Each side of a two-wheeled drive unit has one inner wall that carries a gear motor and the inner ends of a chain drive, so 600 are needed a year. With the wheel axle as datum, x toward the motor, it holds a floating 6204 bearing (47 x 14 mm) at (0, 0), loaded up to 3.3 kN, and a 6805 bearing (37 x 7 mm) at (76.5, 14). The gearhead, 80 mm square with four M6 on a 94 mm circle, sits at (76.5, 1); its 34 mm boss surrounds the shaft. Cross plates bolt on at x ±21, heights -30 and 39, with dowels at 25. Top and bottom plates lie at 62 and -40, each held by two M5 screws into this wall's edge, at x ±21 above and at x 33 and 90 below. From the gearhead's face there are 17 mm to the chain. On the chain's side two M3 screws at (108, 24) and (108, 44) hold a plug junction, and two M4 screws at heights -20 and 8 hold a chain guard against the end at x 120. The other side's motor passes the back end, from x -36.5 on. An outer wall with the matching bearings must line up with this one, and two 6.5 mm cables cross under the top plate near x 53.

The chain runs true only if both bearing seats keep their distance and match the outer wall. So both seats and all dowel holes are milled and bored in one set-up, in a single plate of 6061-T6, then black anodised.

The plate is 15 mm thick: it takes the 14 mm bearing whole and stays 2 mm clear of the chain. The 47 mm seat goes right through, so the floating ring can move endwise; 3.3 kN on 47 x 14 mm is only 5 MPa. The 37 mm seat is 7 mm deep, from the chain's side. Behind it a 34.5 mm window clears the gearhead's boss, because the bearings and not the boss centre the shaft.

Two 6 mm dowels, pressed into blind holes at height 46, guide the outer wall. The cross plates' M6 heads are sunk, out of the chain's way. A notch 28 mm wide and 14 mm deep in the top edge lets the cables through, with rounded corners at its floor.

The model, in CadQuery:

```python
"""Motor plate. Its origin is on the wheel axle, in the gearhead's face; x points toward the motor, y up and z toward the chain.
In the names below, Z stands for a height and Y for a distance from the drive unit's middle."""

from math import cos, radians, tan
import cadquery as cq

PITCH = {3: 0.5, 4: 0.7, 5: 0.8, 6: 1, 8: 1.25}
CLEAR = {3: 3.4, 4: 4.5, 5: 5.5, 6: 6.6, 8: 9}
SINK = {4: (7.5, 4.4), 5: (9.5, 5.4), 6: (11, 6.5)}  # counterbores for ISO 4762: diameter, depth
THREAD_DEEP = {3: 7, 4: 10, 5: 13, 6: 14, 8: 16}
DOWEL_D = 5
DOWEL_DEEP = 9
DRILL_POINT, LEAD_IN = 140, 0.5
SLIP, PRESS = 0.04, 0.02  # on the diameter
WHEEL_D = 150
AXLE_Z = WHEEL_D / 2
PLATE_T, BOTTOM_Z, TOP_Z = 10, 25, 147
WALL_LOW, WALL_HIGH = BOTTOM_Z + PLATE_T - AXLE_Z, TOP_Z - PLATE_T - AXLE_Z  # from the axle
ARM_Y = 58
CORNER_R = 1
SIDE_FRONT = 120
WALL_BACK = -35
MOTOR_PLATE_T, BOSS_WINDOW = 15, 34.5
WALL_DOWEL_D, WALL_DOWEL_X, WALL_DOWEL_Z = 6, (5, 88), 46  # the outer wall slides onto these two, and cables lie on them
CROSS_X = 21
CROSS_SCREW_Z, CROSS_DOWEL_Z = (-30, 39), 25  # from the axle
MOTOR_SCREW_Y = 63
MOTOR_LOW_SCREW_X = (33, 90)
GUARD_SCREW_Z = (-20, 8)
WALL_NOTCH_X, WALL_NOTCH_DEEP, WALL_NOTCH_R = (39, 67), 14, 8.5  # two cables pass the right-hand plate here; the left-hand plate is the same
BEARING_6204 = dict(bore=20, outside=47, width=14, inner_ring=28.6)
BEARING_6805 = dict(bore=25, outside=37, width=7, inner_ring=28.8)
BEARING_SEAT = BEARING_6204["outside"]
DRIVE_PCD = 94
DRIVE_X, DRIVE_RISE = 76.5, 1  # from the axle
DRIVE_OFFSET = 13
SHAFT_AT = (DRIVE_X, DRIVE_RISE + DRIVE_OFFSET)
JUNCTION_SCREW_X = 108
JUNCTION_SCREW_Z = (99, 119)


def square_bolts(pcd, x=0, y=0):
    half = pcd / 2 * cos(radians(45))
    return [(x + i * half, y + j * half) for i, j in ((1, 1), (-1, 1), (-1, -1), (1, -1))]


def motor_outline():
    (back, front), floor = WALL_NOTCH_X, WALL_HIGH - WALL_NOTCH_DEEP
    return [(WALL_BACK, WALL_LOW), (SIDE_FRONT, WALL_LOW), (SIDE_FRONT, WALL_HIGH), (front, WALL_HIGH),
            (front, floor), (back, floor), (back, WALL_HIGH), (WALL_BACK, WALL_HIGH)]


DRIVE_BOLTS = square_bolts(DRIVE_PCD, DRIVE_X, DRIVE_RISE)
WALL_DOWELS = [(x, WALL_DOWEL_Z) for x in WALL_DOWEL_X]
CROSS_SCREWS = [(x, z) for x in (CROSS_X, -CROSS_X) for z in CROSS_SCREW_Z]
CROSS_DOWELS = [(x, CROSS_DOWEL_Z) for x in (CROSS_X, -CROSS_X)]
JUNCTION_SCREWS = [(JUNCTION_SCREW_X, z - AXLE_Z) for z in JUNCTION_SCREW_Z]
GUARD_SCREWS = [(-ARM_Y - MOTOR_PLATE_T / 2, z) for z in GUARD_SCREW_Z]  # place across the drive unit, from its middle, and the height from the axle
MOTOR_LINE = MOTOR_SCREW_Y - ARM_Y
# mouth, plane whose normal points into the hole, kind, diameter
MOTOR_EDGE_HOLES = [*(((x, WALL_HIGH, MOTOR_LINE), "XZ", "thread", 5) for x in (CROSS_X, -CROSS_X)),
                    *(((x, WALL_LOW, MOTOR_LINE), "ZX", "thread", 5) for x in MOTOR_LOW_SCREW_X),
                    *(((SIDE_FRONT, z, -y - ARM_Y), "ZY", "thread", 4) for y, z in GUARD_SCREWS)]


def finished_deep(kind, d):
    """How deep the tap or reamer goes in a blind hole."""
    return THREAD_DEEP[d] if kind == "thread" else DOWEL_DEEP


def drill_deep(kind, d):
    """How deep the drill's full diameter goes before them."""
    return finished_deep(kind, d) + (1 if kind == "dowel" else 3 * PITCH[d])


def drill_size(kind, d):
    return round(d - 0.2 if kind == "dowel" else d - PITCH[d], 1)


def blind_hole(mouth, plane, kind, d):
    core, full, deep = drill_size(kind, d), finished_deep(kind, d), drill_deep(kind, d)
    steps = [(0, 0), (d, 0), (d, full), (core, full), (core, deep), (0, deep + core / 2 / tan(radians(DRILL_POINT / 2)))]
    tool = cq.Workplane("XZ").polyline([(across / 2, z) for across, z in steps]).close().revolve(360, (0, 0), (0, 1))
    return tool.val().moved(cq.Plane.named(plane, mouth).location)


wall = (
    cq.Workplane("XY")
    .polyline(motor_outline())
    .close()
    .extrude(MOTOR_PLATE_T)
    .edges("|Z")
    .edges(">>Y[-2]")
    .fillet(WALL_NOTCH_R)
    .edges("|Z and (<Y or >Y)")
    .fillet(CORNER_R)
)

wall = (
    wall.faces(">Z")
    .workplane(origin=(0, 0, MOTOR_PLATE_T))
    .hole(BEARING_SEAT)  # H7, for the floating bearing
    .pushPoints([SHAFT_AT])
    .cboreHole(BOSS_WINDOW, BEARING_6805["outside"], BEARING_6805["width"])  # seat H7; the window is clear of the gearhead's boss: the shaft centres it
    .faces(">Z")
    .edges("%CIRCLE")
    .filter(lambda e: e.radius() > BOSS_WINDOW / 2)
    .chamfer(LEAD_IN)
)

wall = (
    wall.faces(">Z")
    .workplane(origin=(0, 0, MOTOR_PLATE_T))
    .pushPoints(DRIVE_BOLTS)
    .hole(6)  # 80 frame, four M6 on 94
    .pushPoints(CROSS_SCREWS)
    .cboreHole(CLEAR[6], *SINK[6])
    .pushPoints(CROSS_DOWELS)
    .hole(DOWEL_D + SLIP)
)

for hole in [
    *(((*p, MOTOR_PLATE_T), "YX", "dowel", WALL_DOWEL_D - PRESS) for p in WALL_DOWELS),
    *(((*p, MOTOR_PLATE_T), "YX", "thread", 3) for p in JUNCTION_SCREWS),
    *MOTOR_EDGE_HOLES,
]:
    wall = wall.cut(blind_hole(*hole))

result = wall
```
